In a pen plotter's head, this plate carries the upright miniature guide on which the pen slides. Datum: the arm's centre, u across, v up, depth forward from the flat face on which the plate lies.

- Fixing: two M3 screws with nuts at u ±21.5, v 2.
- Guide rail: 7 wide, 70 long, top end at v 27. It has M2 holes every 15 mm from v 22 down. M2 x 8 screws reach 5.5 mm past its seat.
- A servo horn and lift pin move behind the guide, up to 4.5 mm deep for the horn. Nothing may stand below v −11.6 there.
- A cable arch ends above the head at u 0, v 46: a 3 mm nylon tube coming straight down, in a braided sleeve that is tied on with two 2 mm ties.
- Pen drag is up to 1 N at v −68. Make 400 a year.

Flat sheet again, laser-cut from white acrylic. The thickness of 6 mm follows from two neighbours: the horn's screw stands 4.5 mm proud and must pass behind the guide, and the M2 x 8 screws reach 5.5 mm in.

The plate ends at v −11 to leave the horn and pin free, so only the guide's upper three holes, at v 22, 7 and −8, can be used. They are tapped M2. The steel rail hangs 32 mm below the plate's edge, which it can do with 1 N at the pen.

At the top a tab 6 mm wide rises 13 mm to v 46. The arch's tube pushes into a hole drilled down its edge, 3.1 wide and 7 deep, with 1.45 mm of acrylic around it. The braid is pulled over the tab and tied there, which saves a separate post. Wings at mid-height reach out to the two M3 holes, 3.4 mm each.

The model, in CadQuery:

```python
"""Lift plate."""

import cadquery as cq

THIN = 6
CLEAR = {2: 2.4, 3: 3.4, 4: 4.5, 5: 5.5}
POST_SOCKET = (3.1, 7)  # wide and deep, down from the tab's top edge: takes the arch's tube
HEAD_SCREW = (21.5, 2)
LIFT = [(3, 46), (3, 33), (14.5, 33), (15, 24), (26.5, 4), (26.5, -2), (15, -11)]
LIFT_R = 2
GUIDE_TOP = 27
GUIDE_HOLES = [GUIDE_TOP - 5 - 15 * k for k in range(5)]
SIDES = (-1, 1)


def mirrored(half):
    """A whole outline from its right half."""
    return [*half, *[(-x, y) for x, y in reversed(half)]]


def blind_hole(d, depth):
    """Down from z = 0, with the drill's point."""
    return (
        cq.Workplane("XZ")
        .polyline([(0, 0), (d / 2, 0), (d / 2, -depth), (0, -depth - 0.3 * d)])
        .close()
        .revolve(360, (0, 0), (0, 1))
    )


HEAD_SCREWS = [(s * HEAD_SCREW[0], HEAD_SCREW[1]) for s in SIDES]
GUIDE_SCREWS = [(0, v) for v in GUIDE_HOLES[:3]]
TAB_SOCKET = (0, LIFT[0][1], THIN / 2)

socket = blind_hole(*POST_SOCKET).rotate((0, 0, 0), (1, 0, 0), -90).translate(TAB_SOCKET)
plate = (
    cq.Workplane("XY")
    .polyline(mirrored(LIFT))
    .close()
    .extrude(THIN)
    .edges("|Z")
    .fillet(LIFT_R)
    .faces(">Z")
    .workplane(origin=(0, 0, THIN))
    .pushPoints(HEAD_SCREWS)
    .hole(CLEAR[3])
    .pushPoints(GUIDE_SCREWS)
    .hole(2)
    .cut(socket)
)

result = plate
```
